This ring holds the speed sensor's stator and the rotor-position board of a servo motor. Both are timed by turning it. Sizes run rearward from its seat in the rear shield.

- Rear shield: bore 58 mm. Three posts stand 3.8 mm high around it, each with an M3 screw at radius 31.8 mm and a 9 mm washer that must clamp the ring at any angle.
- Stator stack: 46 mm across, from 0 to 6 mm, glued in, with a tab 2.9 mm wide reaching out to radius 24 mm.
- Its winding reaches 9.3 mm, out to radius 19.5 mm.
- Board: 56 mm across, underside at 13 mm, three M2.5 screws at radius 24.25 mm, at 90°, 210° and 330° from the tab.
- About 100 °C; hardly any load.
- 5,000 a year.

One ring for both sensors means one adjustment. It is turned from 6061 tube, which wastes little metal and doesn't draw the stator's flux. The stack's seat and the outside pilot come from one chucking, so the stator runs true to the shaft.

The flange is 57.96 mm across, free to turn in the 58 mm bore. At 4 mm thick it stands 0.2 mm above the posts, so the washers press on it first. Behind it the body drops to 54 mm, which clears the washers by 0.3 mm.

Inside, a 46.05 mm seat is 6 mm deep and ends at a shoulder of 43 mm bore. The stack stops there, and the winding has 2 mm round it. A 3 mm keyway, broached right through, takes the tab. The board's holes are tapped true to it, in the middle of the 5.5 mm wall, so board and stator agree in angle.

The part in FreeCAD (millimetres):

```python
"""Tacho carrier."""

import math
import FreeCAD as App
import Part
from FreeCAD import Vector

LEAD_IN = 0.5
REGISTER_PLAY = 0.04
PITCH = {2.5: 0.45, 3: 0.5, 4: 0.7, 5: 0.8, 6: 1}
SHEET_T = 0.5
TACHO_SHEETS = 12
TACHO_L = TACHO_SHEETS * SHEET_T
TACHO_D = 46
CARRIER_KEYWAY_W, CARRIER_KEYWAY_R = 3, 24.2
CARRIER_D, CARRIER_BORE, CARRIER_L, CARRIER_FLANGE_D, CARRIER_FLANGE_T = 54, 43, 13, 58, 4
CARRIER_THREAD_L, GLUE_GAP = 5.5, 0.05
BOARD_SCREW_R = 24.25
BOARD_SCREW_TURNS = (90, 210, 330)


def polar(r, turn):
    return r * math.cos(math.radians(turn)), r * math.sin(math.radians(turn))


def half(*corners):
    """Half the section of a round piece: corners (radius, z)."""
    points = [Vector(r, 0, z) for r, z in corners]
    return Part.Face(Part.makePolygon(points + points[:1]))


def drill_point(d):
    return d / 2 / math.tan(math.radians(59))


def drill_depth(thread, depth):
    """Full depth of the tap drill under a blind thread."""
    return depth + 3 * PITCH[thread]


def tapped(thread, depth):
    """The room of a blind tapped hole, from the origin down Z."""
    core, bottom = thread - PITCH[thread], drill_depth(thread, depth)
    section = half((0, 0), (thread / 2, 0), (thread / 2, -depth), (core / 2, -depth), (core / 2, -bottom), (0, -bottom - drill_point(core)))
    return section.revolve(Vector(0, 0, 0), Vector(0, 0, 1), 360)


seat, flange = (TACHO_D + GLUE_GAP) / 2, (CARRIER_FLANGE_D - REGISTER_PLAY) / 2
section = half((seat + LEAD_IN, 0), (flange - LEAD_IN, 0), (flange, LEAD_IN), (flange, CARRIER_FLANGE_T), (CARRIER_D / 2, CARRIER_FLANGE_T),
               (CARRIER_D / 2, CARRIER_L), (CARRIER_BORE / 2, CARRIER_L), (CARRIER_BORE / 2, TACHO_L), (seat, TACHO_L), (seat, LEAD_IN))
part = section.revolve(Vector(0, 0, 0), Vector(0, 0, 1), 360)
part = part.cut(Part.makeBox(CARRIER_KEYWAY_R, CARRIER_KEYWAY_W, CARRIER_L, Vector(0, -CARRIER_KEYWAY_W / 2, 0)))
for a in BOARD_SCREW_TURNS:
    part = part.cut(tapped(2.5, CARRIER_THREAD_L).translated(Vector(*polar(BOARD_SCREW_R, a), CARRIER_L)))

result = part
Part.show(result)
```
